A factory compressor's controller looks out through a steel console. Design its front frame, which carries the electronics and keeps dust and oil mist out. Datum: middle of the console's cut-out, on its front face; z outward; mm.

- Console: 1.5 sheet, cut-out 166 × 96. Room in front: 190 × 120, 10 high.
- Foam ring on the console, 175 × 105 outside, 3 thick; press it to 2.
- Circuit board: front at z=−4, M3 screws at (±73,±38) and (±28.5,−25.3). It carries 230 V, so the frame must not go on burning.
- Fixing: the board's screws are M3 pillars, 18 long. A steel cover screwed to them from behind bears on the console's back and pulls the frame against its front.
- Display: body 93 × 60, up to z=5.5; visible area 80 × 44 at (0,9), behind a glued window 86 × 50 × 0.5.
- Seven Ø9 keys at y=−37, pitch 19, on a rubber mat with its front at z=−2.5. Seal round each key.
- Three Ø3 light pipes at x=−62, y=−3, 9 and 21.
- Printed front film: 169.5 × 99.5 × 0.5, recessed.
- 600 a year.

The frame has to locate a board, a display, seven keys and three lamps, and seal against the console. Injection moulding forms all of that in one piece, and ABS in a V0 grade puts itself out near the 230 V parts. Every feature points straight forward or back, so the mould needs no slides.

The body is 180 × 110 mm and stands 8 mm proud. Its rim rests on the console and acts as a stop. Inside the rim a 1.2 mm rib ends 2 mm above the steel, so it presses the 3 mm foam by a third and no further. A collar drops into the cut-out with about 0.2 mm of play on each side.

Six bosses take threaded inserts for the board's pillars. Through them the rear cover also pulls the rim onto the console and keeps the foam pressed. Two of them stand close above the row of keys, where the mat pushes back: a sleeve round each key reaches 0.3 mm into the rubber and seals it.

The front has a 0.5 mm recess for the film. A second step, 0.5 mm deeper, holds the window under the film's edge.

CAD program (build123d, mm):

```python
"""Controller bezel."""

from math import radians, sin, tan
from build123d import *

ORIGIN, X, Y, Z = Vector(0, 0, 0), Vector(1, 0, 0), Vector(0, 1, 0), Vector(0, 0, 1)
CUT = Mode.SUBTRACT
SIDES = (-1, 1)
CAST_R = 4
BEZEL_W, BEZEL_H, BEZEL_PROUD, BEZEL_WALL, OVERLAY_T = 180, 110, 8, 2.5, 0.5
SCREEN_W, SCREEN_H, SCREEN_Y = 80, 44, 9
KEY_D, KEY_PITCH, KEY_ROW = 9, 19, -37
BUTTONS = [(KEY_PITCH * k, KEY_ROW) for k in range(-3, 4)]
LAMPS = [(-62, SCREEN_Y + 12 * k) for k in (-1, 0, 1)]
CUTOUT_W = 166
CUTOUT_H = 96
BOARD_TOP = -4
BOARD_HOLES = [(73 * i, 38 * j) for i in SIDES for j in SIDES] + [(28.5 * s, -25.3) for s in SIDES]
KEY_MAT_T = 1.5
PANE_T, PANE_LAP = 0.5, 3  # the screen's window
GASKET_GAP = 2
GASKET_RIB = (172, 102)
GASKET_RIB_T = 1.2
KEY_SLEEVE = (6.5, 7.7)
KEY_MAT_PINCH = 0.3


def plane(at=ORIGIN, along=Z, across=None):
    along = Vector(along)
    return Plane(at, x_dir=across or (Y if abs(along.X) > 0.99 else X - along * along.X), z_dir=along)


def route(points, radii, close=False):
    """Straight runs through the points, with an arc of the given radius at each corner; a negative one is a chamfer."""
    points, ends, edges = [Vector(p) for p in points], [], []
    for k, (p, r) in enumerate(zip(points, radii)):
        if r:
            a, b = (points[k - 1] - p).normalized(), (points[(k + 1) % len(points)] - p).normalized()
            half = radians(a.get_angle(b)) / 2
            arc = (p + a * (r / tan(half)), p + (a + b).normalized() * (r / sin(half) - r), p + b * (r / tan(half)))
            ends.append(arc if r > 0 else (p - a * r, p - b * r))
        else:
            ends.append((p,))
    for here, onward in zip(ends, ends[1:] + ends[:1] * close):
        if len(here) > 1:
            edges.append(Edge.make_three_point_arc(*here) if len(here) == 3 else Edge.make_line(*here))
        if (onward[0] - here[-1]).length > 1e-6:
            edges.append(Edge.make_line(here[-1], onward[0]))
    return Wire(edges)


def outline(points):
    """A sketch through (u, v) or (u, v, corner radius)."""
    face = Face(route([p[:2] for p in points], [p[2] if len(p) > 2 else 0 for p in points], close=True))
    return face if face.normal_at().Z > 0 else -face


def span(us, vs, r=0):
    return outline([(us[0], vs[0], r), (us[1], vs[0], r), (us[1], vs[1], r), (us[0], vs[1], r)])


def oblong(w, h, r=0, at=(0, 0)):
    return span((at[0] - w / 2, at[0] + w / 2), (at[1] - h / 2, at[1] + h / 2), r)


def disc(d, at=(0, 0)):
    return Face(Wire.make_circle(d / 2, Plane((*at, 0))))


def prism(sketches, start, end, on=Plane.XY, mode=Mode.ADD, taper=0):
    """Extrudes a sketch, or several, from start to end along the plane's normal."""
    faces = [on.offset(start) * s for s in (sketches if isinstance(sketches, list) else [sketches])]
    extrude(Sketch(faces), abs(end - start), dir=on.z_dir * (1 if end > start else -1), taper=taper, mode=mode)


def holes(d, spots, start, end, on=Plane.XY):
    prism([disc(d, s) for s in spots], start, end, on, CUT)


def turned(profile, on=Plane.XY, mode=Mode.ADD):
    """Revolves (radius, height) or (radius, height, corner radius) about the plane's normal."""
    revolve(on.location * (Plane.XZ * outline(profile)), Axis(on.origin, on.z_dir), mode=mode)


def blend(casting, r=CAST_R):
    """Rounds the inside corners that are still sharp."""
    solid, normals = casting.part.solid(), {}
    for face in solid.faces():
        for edge in face.edges():
            normals.setdefault(edge, []).append(face.normal_at(edge @ 0.5))
    fillet([edge for edge, (a, *_, b) in ((edge, found * 2) for edge, found in normals.items()) if a.get_angle(b) > 10 and solid.is_inside(edge @ 0.5 + (a - b).normalized() * 0.3)], r)


PANE_Z = BEZEL_PROUD - OVERLAY_T - PANE_T

inside, rim, mat = BEZEL_PROUD - BEZEL_WALL, BEZEL_WALL - OVERLAY_T, BOARD_TOP + KEY_MAT_T - KEY_MAT_PINCH
with BuildPart() as bezel:
    prism(oblong(BEZEL_W, BEZEL_H, 4), 0, BEZEL_PROUD, taper=2)
    fillet(bezel.edges().group_by(Axis.Z)[-1], rim)
    prism(oblong(BEZEL_W - 2 * rim, BEZEL_H - 2 * rim, 2), 0, inside + OVERLAY_T, mode=CUT, taper=2)
    prism(oblong(*GASKET_RIB, 4), inside + OVERLAY_T, GASKET_GAP, taper=1)
    prism(oblong(*(side - 2 * GASKET_RIB_T for side in GASKET_RIB), 4 - GASKET_RIB_T), GASKET_GAP, inside, mode=CUT, taper=1)
    prism(oblong(BEZEL_W - 10, BEZEL_H - 10, 2), BEZEL_PROUD - OVERLAY_T, BEZEL_PROUD, mode=CUT)
    prism(oblong(CUTOUT_W - 0.2, CUTOUT_H - 0.2, 3), inside, -3, taper=1)  # locating collar
    prism(oblong(CUTOUT_W - 2.9, CUTOUT_H - 2.9, 2), -3, inside, mode=CUT, taper=1)
    for spot in BOARD_HOLES:
        turned([(2, BOARD_TOP), (3.6, BOARD_TOP), (3.7, inside), (1.9, inside), (2, BOARD_TOP + 4)], plane((*spot, 0)))
    for spot in BUTTONS:
        turned([(KEY_SLEEVE[0], mat), (KEY_SLEEVE[1], mat), (KEY_SLEEVE[1] + 0.25, inside), (KEY_SLEEVE[0] - 0.15, inside)], plane((*spot, 0)))
    blend(bezel, 0.4)
    prism(oblong(SCREEN_W, SCREEN_H, 1, (0, SCREEN_Y)), inside, BEZEL_PROUD, mode=CUT)
    prism(oblong(SCREEN_W + 2 * PANE_LAP + 0.4, SCREEN_H + 2 * PANE_LAP + 0.4, 2, (0, SCREEN_Y)), PANE_Z, BEZEL_PROUD, mode=CUT)
    holes(KEY_D + 0.6, BUTTONS, inside, BEZEL_PROUD)
    holes(3, LAMPS, inside, BEZEL_PROUD)

result = bezel.part
```
